Design the front half of a toy robot's upper arm. One shape should serve both arms, so 300,000 a year. It hangs in the shoulder armour and holds the elbow.

Datum: elbow axis on the seam; x across, z up, h forward.

- Armour: its opening, from z 12 up, is 25.2 mm wide and 12.9 mm deep from the seam, with 3 mm chamfers. Two studs, 4 mm thick and 2 mm long, point inward from h 12.9 at x ±6, z 20.7.
- Forearm: a tongue 10 mm wide, its round end reaching 12.2 mm from the axis, its neck 14 mm thick, with 7 mm trunnions out to x ±8.2. A rubber ring of 7 × 1.5 mm on each trunnion must brake it.
- Movement: from hanging straight to 90° forward, where your part stops it.
- Two 0.8 mm leads enter at the top.

A child may push with 5 N at 127 mm from the elbow. The rear half follows yours.

Both arms can share one shape if it is symmetrical about x = 0, so everything is. It is a half shell in black ABS, 25 mm wide and 12.8 mm deep with a 1.6 mm wall, moulded with a straight pull.

Two 4.2 mm holes take the armour's studs, which carry the arm once the armour is closed.

The front slot is 10.2 mm wide and ends 7 mm above the axis. That is half the neck's thickness, so the neck meets the slot's end at 90°. A 5 N push there gives 0.64 N m; the wall is about 12 mm from the axis, so it takes 0.64/0.012 = 53 N.

Inside, two ribs carry the trunnions in 7.2 mm half bores. Their faces stand 1.2 mm from the tongue and squeeze the 1.5 mm rings, which brakes the elbow.

Three screw bosses close the halves. One is at the top; two lie in the cheeks at x ±8.9, z −7.3, ribbed to the side walls, because the straight arm's stop levers the halves apart there. A notch at the top admits the leads.

CAD program (CadQuery, mm):

```python
"""Upper arm front. u is x, h is forward from the seam, and v is z from the shoulder: the elbow axis, the brief's datum, lies at v = -29."""

from math import radians, tan
import cadquery as cq

WALL, DRAFT = 1.6, 1
PLAY, BOND = 0.2, 0.1  # running clearance and glue line
TOP = 60  # higher than any half
UPPER_ARM = 29
PILOT, BOSS, SOCKET = 1.9, 4.4, 0.8
STUD = 4


def oblong(u0, u1, v0, v1):
    return [(u0, v0), (u1, v0), (u1, v1), (u0, v1)]


def inset(points, by):
    """A counterclockwise outline, moved inward."""
    spots = [cq.Vector(*p) for p in points]
    moved = []
    for k, spot in enumerate(spots):
        come = (spot - spots[k - 1]).normalized()
        go = (spots[(k + 1) % len(spots)] - spot).normalized()
        spot = spot + cq.Vector(0, 0, 1).cross(come + go) * (by / (1 + come.dot(go)))
        moved.append((spot.x, spot.y))
    return moved


def pad(points, h0, h1, wall=0, bevel=0, draft=DRAFT):
    """An outline drawn from h0 to h1 with draft, its far edge bevelled; with wall, the room inside it."""
    slope = tan(radians(draft))
    h1 -= wall
    levels = [(h0, 0), *([(h1 - bevel, 0)] if bevel else []), (h1, bevel)]
    wires = [
        cq.Wire.makePolygon([(u, v, h) for u, v in inset(points, wall + more + slope * (h - h0))], close=True)
        for h, more in levels
    ]
    return cq.Workplane(obj=cq.Solid.makeLoft(wires, True))


def post(at, d, h0, h1, draft=0.6):
    """A round pin of diameter d at h0 that narrows toward h1 (it widens if the draft is negative)."""
    tip = d - 2 * (h1 - h0) * tan(radians(draft))
    pin = cq.Workplane(obj=cq.Solid.makeCone(d / 2, tip / 2, h1 - h0))
    return pin.rotate((0, 0, 0), (0, 0, 1), 37).translate((at[0], at[1], h0))


def height(body, at):
    """How high the body stands over a point of the parting plane."""
    u, v = at[0] + 0.01, at[1]
    line = cq.Edge.makeLine(cq.Vector(u, v, 0), cq.Vector(u, v, TOP))
    return max(p.Z for p in line.intersect(body.val()).Vertices())


def rib(u, v0, v1, thick):
    return pad(oblong(u - thick / 2, u + thick / 2, v0, v1), -1, TOP, draft=-0.6)


UPPER_HALF = 12.5
UPPER_DEEP = 12.8
UPPER_TOP = -4
TONGUE_HALF = 5
TRUNNION = 7
UPPER_SCREWS = [(0, -11.6), (8.9, -36.3), (-8.9, -36.3)]  # two in the cheeks, where the elbow's stop levers the halves apart
UPPER_STUDS = [(-6, -8.3), (6, -8.3)]
ELBOW_SLOT = 7
CORD, SQUEEZED = 1.5, 1.2  # the rubber rings that brake elbows and wrist


def upper_arm_body(wall=0):
    """Chamfered, and round about the elbow."""
    r, side = UPPER_DEEP - wall, UPPER_HALF - wall
    c = 3 - 0.6 * wall
    wheel = (
        cq.Workplane("XY", origin=(0, -UPPER_ARM, 0))
        .polyline([(-side, 0), (0.17 - side, r - c), (c - side, r), (side - c, r), (side - 0.17, r - c), (side, 0)])
        .close()
        .revolve(360, (0, 0, 0), (1, 0, 0))
    )
    wheel = wheel.intersect(
        cq.Workplane("XY")
        .box(40, 50 - UPPER_ARM, 20.5, centered=(True, False, False))
        .translate((0, -50, -0.5))
    )
    section = [(-side, -0.5), (-side, 0), (0.17 - side, r - c), (c - side, r), (side - c, r), (side - 0.17, r - c), (side, 0), (side, -0.5)]
    plan = [(20, -50), (20, -15.5), (9, UPPER_TOP), (-9, UPPER_TOP), (-20, -15.5), (-20, -50)]
    return (
        cq.Workplane("XZ")
        .polyline(section)
        .close()
        .extrude(UPPER_ARM)
        .intersect(pad(plan, -0.5, 20, wall))
        .union(wheel)
    )


def elbow_slot():
    """The tongue's neck stops against the end of this slot."""
    side = TONGUE_HALF + 0.1
    return pad(oblong(-side, side, -50, ELBOW_SLOT - UPPER_ARM), -1, TOP, draft=-0.55)


def upper_arm_notch():
    return pad(oblong(-1.8, 1.8, UPPER_TOP - 3, UPPER_TOP + 1), -1, 1.4, draft=3)


def elbow_bore(d, reach):
    """A cylinder about the elbow axis, as long to either side."""
    elbow = cq.Plane(origin=(0, -UPPER_ARM, 0), xDir=(0, 0, -1), normal=(1, 0, 0))
    return cq.Workplane(elbow).workplane(offset=-reach).circle(d / 2).extrude(2 * reach)


cheeks = [rib(side * (TONGUE_HALF + SQUEEZED + 0.73), -45, -21, 1.4) for side in (1, -1)]
webs = [pad(oblong(*sorted((u, 1.4 * u)), v - 1.6, v + 1.6), -1, TOP, draft=-0.6) for u, v in UPPER_SCREWS[1:]]

half = upper_arm_body()
for side in (1, -1):
    half = half.union(pad(oblong(*sorted((side * 11.5, side * 13.4)), -37.3, -35), -0.5, 3.5, bevel=0.6))
half = half.cut(cq.Workplane("XY").rect(60, 120).extrude(-2))

# Core the half out to its room, and leave ribs and screw bosses standing
room = upper_arm_body(WALL)
core = room
for stand in cheeks + webs + [post(s, BOSS, -SOCKET, TOP, -0.6) for s in UPPER_SCREWS]:
    core = core.cut(stand)
half = half.cut(core)
for s in UPPER_SCREWS:
    half = half.union(post(s, BOSS, -SOCKET, 0, -0.6))

# The holes in which the screws form their thread
for s in UPPER_SCREWS:
    half = half.cut(post(s, PILOT, -SOCKET - 0.5, min(height(room, s) - 0.3, 11), 0.55))

half = half.cut(elbow_bore(TRUNNION + 2 * CORD + 0.8, TONGUE_HALF + SQUEEZED))  # room for the rings beside the screws
half = half.cut(elbow_slot()).cut(upper_arm_notch()).cut(elbow_bore(TRUNNION + PLAY, 8.5))
half = half.cut(
    cq.Workplane("XY", origin=(0, 0, 8))
    .pushPoints(UPPER_STUDS)
    .circle(STUD / 2 + BOND)
    .extrude(TOP - 8)
)

result = half
```
